The landing leg of a camera aircraft is a carbon tube that leans outward. Its upper end needs a holder on the underside of a flat plate.

Datum: where the leg's axis meets the plate's underside.

- The leg leans 17.5° from upright. It is 15.9 to 16.0 mm outside, with a 1 mm wall.
- The plate is 3 mm thick, with four 3.2 mm holes at ±10 mm outward and ±10.5 mm along the aircraft. M3 x 8 screws come from above.
- Standing load: 122.5 N upward at a foot 107 mm further out, so 13.1 N m at the plate.
- The leg must come out for repair, and must not be scored or crushed at one point.
- Whatever holds the leg must be reached from the front or rear.
- Production: 800 a year.

The 13.1 N m decides the material: a 20 mm barrel round the tube, taken as a closed ring, sees about 13,100 / 459 = 29 MPa, which 6061-T6 bears easily. It is milled from bar, with the barrel's axis along the cutter. Only the top face is cut at 17.5°, and the screw holes follow that face.

The leg enters a 16.06 mm bore for 29 mm and stops on a floor. A 12 mm hole through the floor saves mass. One M3 bolt across a lug closes the bore, so pressure goes all round the tube. The 1.2 mm slit runs the whole length of the seat; a shorter one would leave a closed ring that can't grip.

The lug is on the inner side, where the slanted flange is thickest. At the thin outer side the flange still gives the screws about 5 mm of thread.

CAD program (CadQuery, mm):

```python
"""Leg socket. The origin is the datum, but z runs up the leg's axis, 17.5 degrees from upright; x points outward, square to the leg."""

import math

import cadquery as cq

CORNERS = ((1, 1), (-1, 1), (-1, -1), (1, -1))
PITCH = {2: 0.4, 3: 0.5, 8: 0.75}  # metric threads
CLEAR = {2: 2.2, 3: 3.2}  # close clearance holes
SPLAY = 17.5
SOCKET_D, SOCKET_L, SOCKET_FLOOR, SOCKET_FLANGE = 20, 34, 5, 8
SOCKET_BORE, SOCKET_WINDOW, SOCKET_THREAD = 16.06, 12, 6.5
SOCKET_IN, SOCKET_OUT, SOCKET_W, PINCH_W = -18, 13.5, 29, 10
SOCKET_SCREWS = [(sx * 10, sy * 10.5) for sx, sy in CORNERS]
PINCH_X, PINCH_Z = -14.4, -28
SLIT_W, SLIT_SAW, SLIT_END = 1.2, 32, (-22.5, -11)  # the slit runs the whole length of the leg's seat


def tapped(plane, points, d, depth):
    """Blind tapped holes down from points on a plane, drilled three pitches deeper."""
    holes = cq.Workplane(plane).pushPoints(points)
    thread = holes.circle(d / 2).extrude(-depth)
    drill = cq.Workplane(plane).pushPoints(points).circle((d - PITCH[d]) / 2).extrude(-(depth + 3 * PITCH[d]))
    return thread.union(drill)


# the face that lies on the bottom plate, in the socket's own frame
TILT = math.radians(SPLAY)
SOCKET_TOP = cq.Plane(
    origin=(0, 0, 0),
    xDir=(math.cos(TILT), 0, -math.sin(TILT)),
    normal=(math.sin(TILT), 0, math.cos(TILT)),
)


def socket_flange():
    return (
        cq.Workplane("XY", origin=(0, 0, -SOCKET_FLANGE))
        .moveTo((SOCKET_IN + SOCKET_OUT) / 2, 0)
        .rect(SOCKET_OUT - SOCKET_IN, SOCKET_W)
        .extrude(2 * SOCKET_FLANGE)
        .edges("|Z")
        .fillet(3)
    )


def socket_barrel():
    height = SOCKET_L - SOCKET_FLANGE
    base = cq.Workplane("XY", origin=(0, 0, -SOCKET_L))
    pinch = base.moveTo(SOCKET_IN / 2, 0).rect(-SOCKET_IN, PINCH_W).extrude(height)
    # the two upright edges where the pinch block meets the round
    corners = cq.selectors.BoxSelector(
        (SOCKET_IN + 1, -PINCH_W, 1 - SOCKET_L), (-1, PINCH_W, -SOCKET_FLANGE - 1)
    )
    return (
        cq.Workplane("XY", origin=(0, 0, -SOCKET_L))
        .circle(SOCKET_D / 2)
        .extrude(height)
        .union(pinch)
        .edges(corners)
        .fillet(5.5)
    )


bore = cq.Workplane("XY", origin=(0, 0, -SOCKET_FLOOR)).circle(SOCKET_BORE / 2).extrude(-SOCKET_L)
window = cq.Workplane("XY").circle(SOCKET_WINDOW / 2).extrude(SOCKET_L / 2, both=True)
slit = (
    cq.Workplane("XZ")
    .center(SLIT_END[0], SLIT_END[1] - 10)
    .slot2D(20 + SLIT_SAW, SLIT_SAW, 90)
    .extrude(SLIT_W / 2, both=True)
)
pinch_hole = (
    cq.Workplane("XZ")
    .center(PINCH_X, PINCH_Z)
    .circle(CLEAR[3] / 2)
    .extrude(PINCH_W, both=True)
)

socket = (
    socket_flange()
    .union(socket_barrel())
    .cut(cq.Workplane(SOCKET_TOP).rect(100, 100).extrude(50))
    .cut(bore)
    .cut(window)
    .faces("<Z")
    .edges(cq.selectors.RadiusNthSelector(1))  # the mouth of the bore
    .chamfer(0.4)
    .cut(slit)
    .cut(pinch_hole)
    .cut(tapped(SOCKET_TOP, SOCKET_SCREWS, 3, SOCKET_THREAD))
)

result = socket
```
